We need a cam that lifts the launchers of a toy robot, 100,000 a year. It turns endlessly at 15 rpm on a 2.5 mm steel shaft, the datum, and works under the flat ledge of a sliding acetal lifter. The ledge rests 4 mm above the shaft's axis and must rise 11.5 mm and come back, then stay down for about a third of each turn, so that the launchers can be parked there without exact timing. It presses with 22 N at the top of a normal lift and up to 36 N if the launchers are held. Along the shaft there is 6.8 mm between the gearbox wall and the lifter's plate, and the 4.1 mm wide ledge starts at that plate. A 4.4 mm boss, 10.5 mm from the shaft's axis, stands 2.4 mm out of the wall, and the nose must pass it. Grease is allowed, but no later adjustment.

An egg of two arcs and two straight flanks does this with a flat follower. The base radius is 4 mm, to meet the resting ledge, and the nose has a radius of 7.5 mm about a point 8.05 mm out. That lifts 11.55 mm over 116° of turn, lowers it over the same angle and leaves 128° of rest. The large nose also spreads the contact, and the lever never exceeds 8.05 mm, which limits the torque.

Acetal moulds to size. Against an acetal ledge it wears and squeaks when dry, so the track must be greased, but not the bore. The track is 3.8 mm wide and lies wholly in one half of the tool, so no parting line crosses it. A pocket 1.9 mm deep thins the nose.

A 5.4 mm hub reaches toward the gearbox and ends 0.25 mm short of it. The nose clears the boss on the wall by 0.4 mm. The bore is 0.08 mm under the shaft for a press fit. On a smooth shaft this has no reserve: held launchers press with about 28 N where the lever is 7.3 mm, which with friction asks 0.24 N m, and once the acetal has relaxed the fit holds only about 0.23 N m (19 MPa, friction 0.2). So the shaft's designer is asked for a straight knurl under the cam, midway along the bore, 6 mm long, with 16 ridges and 2.55 mm over them; it still passes through the gearbox's 2.62 mm bearing. The ridges stand 0.025 mm proud of the shaft and bear on 16 x 6 x 0.025 = 2.4 mm² of acetal. At 40 MPa, well under its yield, and a lever of 1.26 mm, that adds 0.12 N m to the fit's 0.23 N m: 0.35 N m against the 0.24 N m asked. The shaft doesn't have this knurl yet, and must get it before it is made. The bore stays plain, since the ridges press their own grooves.

CAD program (CadQuery, mm):

```python
"""Cam. An egg that raises and lowers the lifter in two thirds of a turn and leaves it down for the rest."""

from math import asin, cos, degrees, radians, sin
import cadquery as cq

RIB_DRAFT = 0.6
TILT = 90
CASE_X = 13
CAMSHAFT_D = 2.5
CAM_X, CAM_W, CAM_BASE, CAM_NOSE = 15.8, 3.8, 4, 7.5
TILT_MODULE = 0.8
TILT_TEETH = 16
TILT_R = TILT_MODULE * TILT_TEETH / 2
LIFT = radians(TILT) * TILT_R
OVERRUN = 1.5  # the cam lifts this much more than the launchers need for their 90 degrees of tilt, so each reaches its own stop
CAM_LIFT = LIFT + OVERRUN


def swung(point, degrees, about=(0, 0)):
    a, (u, v) = radians(degrees), (point[0] - about[0], point[1] - about[1])
    return about[0] + u * cos(a) - v * sin(a), about[1] + u * sin(a) + v * cos(a)


reach = CAM_BASE + CAM_LIFT - CAM_NOSE
flank = degrees(asin((CAM_BASE - CAM_NOSE) / reach))
base, nose = swung((CAM_BASE, 0), flank), swung((CAM_NOSE, reach), flank, (0, reach))

top = cq.Workplane("XY", origin=(0, 0, CAM_W))
pocket = top.moveTo(0, reach + 0.6).circle(CAM_NOSE - 2.7).extrude(-CAM_W / 2)
hub = top.circle(5.4 / 2).extrude(CAM_X - CASE_X - 0.25)  # this hub faces the gearbox

cam = (
    cq.Workplane("XY")
    .moveTo(-base[0], base[1])
    .threePointArc((0, -CAM_BASE), base)
    .lineTo(*nose)
    .threePointArc((0, reach + CAM_NOSE), (-nose[0], nose[1]))
    .close()
    .extrude(CAM_W, taper=RIB_DRAFT)
    .cut(pocket)
    .union(hub)
    .faces(">Z")
    .workplane(origin=(0, 0, 0))
    .hole(CAMSHAFT_D - 0.08)  # plain: the knurl asked for on the shaft will bite into it
)

result = cam
```
